- Need: 10,000 a year, two in each floor robot.
- Job: takes the drive from a wheel motor's pinion at 4:1 and passes it to the next gear.
- Turns on a fixed 3 mm steel pin. Datum: the pin's axis, z = 0 on the case's floor; the cover lies at z 10.5.
- Motor pinion: brass, module 0.5, 12 teeth, shift +0.3, 15 mm away, z 0.4 to 4.8.
- Next gear: polyamide, 19.8 mm away; module 0.6, 53 teeth, shift -0.3, z 6.1 to 10.2. Below that it has a smaller toothed end of 6.2 radius.
- Peak torque 0.056 N m; 1,125 rpm at full motor speed.
- Closed, greased case; must run quietly at night.

The ratio gives 48 teeth toward the motor, and the second centre distance leaves 13 teeth toward the next gear. I mould both in one piece, so there is no joint to slip. Acetal runs well on steel, brass and polyamide with little grease.

The large wheel is 4 wide and ends 1.8 below the next gear's rim. The pinion is 5.9 long, of which 4.1 mesh. At peak it carries 0.056/0.0039 = 14 N. With a form factor of about 0.3 that is 14/(4.1 x 0.6 x 0.3) = 19 MPa at the root, acceptable for a short peak. A shift of +0.3 keeps 13 teeth from being undercut.

A ring recess 2 deep leaves a 2 web, so the wheel cools more evenly and stays round. The bore is 3.14 at its tight end and opens to 3.31 with draft. An overall length of 9.9 leaves 0.6 of end play, which also clears the gate's mark.

CAD program (FreeCAD, mm):

```python
"""First gear, about its pin's axis. Here z = 0 lies 3 below the case's floor, so take 3 off each height for the brief's z."""

import math
import FreeCAD as App
import Part
from FreeCAD import Vector

STAGES = [(0.5, 12, 48), (0.6, 13, 53), (0.8, 13, 46)]  # module, pinion teeth, wheel teeth
SHIFT, BACKLASH = 0.3, 0.09
GEAR_LOW = 3.3
GEAR_TOP = 13.2
GEAR_PIN_D = 3
GEAR_PLAY = 0.14


def tan(degrees):
    return math.tan(math.radians(degrees))


def polar(r, degrees, z):
    return Vector(r * math.cos(math.radians(degrees)), r * math.sin(math.radians(degrees)), z)


def post(d, root, tip, draft):
    """A round boss or core pin, d across at its tip."""
    h = tip - root
    return Part.makeCone(d / 2 + h * tan(draft), d / 2, h, Vector(0, 0, root))


def gear_outline(module, teeth, shift, z, phase=0):
    """Involute teeth of 20 degrees, one of them on +x before the phase."""
    pitch = module * teeth / 2
    base, tip, root = pitch * math.cos(math.radians(20)), pitch + module * (1 + shift), pitch - module * (1.25 - shift)

    def involute(r):
        return math.degrees(math.tan(math.acos(base / r)) - math.acos(base / r))

    def half(r):
        return math.degrees((module * (math.pi / 2 + 2 * shift * tan(20)) - BACKLASH) / 2 / pitch) + involute(pitch) - involute(max(r, base))

    radii = (root, (max(base, root) + tip) / 2, tip)
    edges = []
    for k in range(teeth):
        mid = phase + 360 * k / teeth
        rise = [polar(r, mid - half(r), z) for r in radii]
        fall = [polar(r, mid + half(r), z) for r in radii[::-1]]
        edges += [
            Part.Arc(*rise).toShape(),
            Part.makeLine(rise[-1], fall[0]),
            Part.Arc(*fall).toShape(),
            Part.makeLine(fall[-1], polar(root, mid + 360 / teeth - half(root), z)),
        ]
    return Part.Face(Part.Wire(edges))


def gear_recess(stage, hub_r, z0, z1):
    module, _, teeth = STAGES[stage]
    outer = Part.makeCylinder((module * teeth - 7 * module - 1) / 2, z1 - z0, Vector(0, 0, z0))
    return outer.cut(Part.makeCylinder(hub_r, z1 - z0, Vector(0, 0, z0)))


step = GEAR_LOW + 4
wheel = gear_outline(STAGES[0][0], STAGES[0][2], -SHIFT, GEAR_LOW, 180 / STAGES[0][2]).extrude(Vector(0, 0, step - GEAR_LOW))
pinion = gear_outline(*STAGES[1][:2], SHIFT, step).extrude(Vector(0, 0, GEAR_TOP - step))
gear = wheel.fuse(pinion).removeSplitter()
gear = gear.cut(post(GEAR_PIN_D + GEAR_PLAY, GEAR_LOW, GEAR_TOP, 0.5))
gear = gear.cut(gear_recess(0, 3.4, GEAR_LOW, GEAR_LOW + 2))

result = gear
Part.show(result)
```
